Between the two chassis rails of a glass lifting machine, whose inner faces stand 410 mm apart, runs a cross tube, 40 mm square with a 4 mm wall, that anchors the tilt actuator; this part joins each end of the tube, which is cut to suit, to a rail's inner face. Measured from the tube's axis, x forward and z up, the rail's face spans z 5 to 55, two 10 mm lock pins come through the 50 mm wide rail at x −15 and 50, z 30, and spring open 60 mm from the rail's outer face, and a bracket occupies the space above z 49 from x 65 forward. The actuator loads the middle of the tube with up to 12 kN either way, about 29° from horizontal, on wet and dusty sites, and 300 parts are needed a year.

Only the top 15 mm of the tube overlaps the rail, so a direct weld would hold less than half its height. A flat plate solves this: it lies on the rail's face, hangs down to z −24, and takes the tube's whole outline with 4 mm to spare below for the weld.

S355 plate, cut by laser, welds well to both tubes. A fillet with 4 mm legs has a 2.8 mm throat. At half the load, round the tube's 150 mm outline, it sees 6,000 / 420 = 14 MPa in direct shear. Bending weighs far more: with its ends held fast, the 398 mm tube puts 12,000 × 398 / 8 = 597,000 N mm on each weld. The throat's second moment of area is about 107,000 mm⁴, and its farthest corner lies 25 mm from the bending axis, so it sees 597,000 × 25 / 107,000 = 140 MPa. At 1.5 times the load that is 210 MPa, under the 240 MPa or so that a fillet weld in S355 may take.

The lock pins set the thickness. The rail takes 50 of their 60 mm, and 6 mm of plate leaves 4 mm for the balls to open. The plate reaches from x −34 to 68, which leaves about 13 mm of steel beside each 10.2 mm hole. These are drilled through plate and rail after welding, so they line up. The top edge stops at z 48, 1 mm under the bracket.

CAD program (FreeCAD, mm):

```python
"""Cross end, drawn flat from the cross tube's axis: x forward, y up (z in the brief), thickness along z.

The places of rail, pins and tube below count from the machine's front axle and the floor.
"""

import FreeCAD as App
import Part
from FreeCAD import Vector

PIN_HOLE = {8: 8.2, 10: 10.2}  # for lock pins and index plungers
RAIL_Z = 275
RAIL_PIN_X = -540
RAIL_PIN_PITCH = 65
RAIL_PINS_X = (RAIL_PIN_X, RAIL_PIN_X + RAIL_PIN_PITCH)
CROSS_X = -525
CROSS_Z = 245
CROSS_END_T = 6

corners = [(-26, -24), (26, -24), (68, 12), (68, 48), (-34, 48), (-34, 0)]
outline = Part.makePolygon([Vector(x, y, 0) for x, y in corners + corners[:1]])
plate = Part.Face(outline).extrude(Vector(0, 0, CROSS_END_T))

# Upright edges: radius 6 at the two bottom corners, 8 at the others
upright = [e for e in plate.Edges if abs(e.CenterOfMass.z - CROSS_END_T / 2) < 0.001]
plate = plate.makeFillet(6, [e for e in upright if e.CenterOfMass.y < -23])
upright = [e for e in plate.Edges if abs(e.CenterOfMass.z - CROSS_END_T / 2) < 0.001]
plate = plate.makeFillet(8, [e for e in upright if e.CenterOfMass.y > -1])

holes = [
    Part.makeCylinder(PIN_HOLE[10] / 2, CROSS_END_T + 2, Vector(x - CROSS_X, RAIL_Z - CROSS_Z, -1))
    for x in RAIL_PINS_X
]

result = plate.cut(holes)
Part.show(result)
```
